A ceiling-hung robot has a hold-to-run button that opens its brakes, so that someone can move the arms by hand. This part carries the button under the robot's flat aluminium plate.

- Button: M19 x 1 body, 19 mm long behind its bezel. Bezel Ø22 x 2, with the Ø14 button flush in it. Nut 22 mm across flats, 3 mm thick.
- Its Ø4 lead leaves the back of the body, bends on a 12 mm radius and runs off in a groove, 6 mm deep, in the plate above.
- A cover wall stands 25 mm from the button's axis on one side. The other directions are free.
- The button faces down and must be easy to find and hold, but a passing arm or tray must not press it.
- Dry indoor air, 5 to 45 °C, wiped clean. 150 a year.
- The motors warm the plate: it stands at 65 °C in air of 45 °C. The button and its bezel are stainless steel.

The button's 19 mm body and the bend of its lead set the height. With the bezel seated 28 mm under the plate, the body ends 9 mm short of it, and the lead finishes its 12 mm bend inside the groove.

At 150 a year the housing is milled from acetal flat bar in two set-ups. From above, a Ø32 pocket leaves a 3 mm floor for the button to clamp on, and 3 mm round the nut's corners for a socket. From below, a Ø26 recess 3 mm deep takes the 2 mm bezel, so the button lies 1 mm under the rim and a flat object can't press it.

The outline is a slot shape, 40 x 64 mm. Its narrow way faces the cover and leaves 5 mm there. The long way gives room for two sunk M4 screws, 48 mm apart, outside the pocket.

The housing is acetal because the button must be held. Aluminium would bring the plate's 65 °C almost undiminished to the button, and bare metal burns a finger within a minute from about 51 °C. Plastic can be held that long at up to 60 °C. The acetal walls, the two steel screws, the lead and the air in the pocket pass about 0.045 W/K down to the button; the lower face and the lower half of the sides shed about 0.04 W/K. So a little over half of the 20 K between plate and air arrives, and the button stands at about 56 °C. That is still too hot for steel, so the switch's designer is asked for a plastic button and bezel of the same sizes.

Acetal creeps under the screw heads, so the M4 screws are tightened to 0.5 N m only, and thread lock keeps them from turning. Their heads stay warmer than the button, but lie sunk and 24 mm from its axis.

The part in build123d (millimetres):

```python
"""Button housing, in acetal to keep the plate's heat from the button. Drawn upside down: its seat on the plate at z = 0, the button's side on top, and its length along Y."""

from build123d import *

CLEAR = {4: 4.5, 5: 5.5, 6: 6.6, 10: 11}
HOUSING_W, HOUSING_L, HOUSING_H, HOUSING_POCKET, HOUSING_FLOOR, HOUSING_HOLE = 40, 64, 31, 32, 3, 19.2
HOUSING_GUARD, HOUSING_SCREW_PITCH, HOUSING_SEAT = (26, 3), 48, (8, 4.5)  # the button lies sunk in the guard, so that nothing presses it by chance
ON_FLOOR = (Align.CENTER, Align.CENTER, Align.MIN)
BUTTON_SEAT = HOUSING_H - HOUSING_GUARD[1]

with BuildPart() as housing:
    with BuildSketch():
        SlotOverall(HOUSING_L, HOUSING_W, rotation=90)
    extrude(amount=HOUSING_H)
    Cylinder(HOUSING_POCKET / 2, BUTTON_SEAT - HOUSING_FLOOR, align=ON_FLOOR, mode=Mode.SUBTRACT)
    with Locations((0, 0, HOUSING_H)):
        CounterBoreHole(HOUSING_HOLE / 2, HOUSING_GUARD[0] / 2, HOUSING_GUARD[1])
        with GridLocations(0, HOUSING_SCREW_PITCH, 1, 2):
            CounterBoreHole(CLEAR[4] / 2, HOUSING_SEAT[0] / 2, HOUSING_SEAT[1])

result = housing.part
```
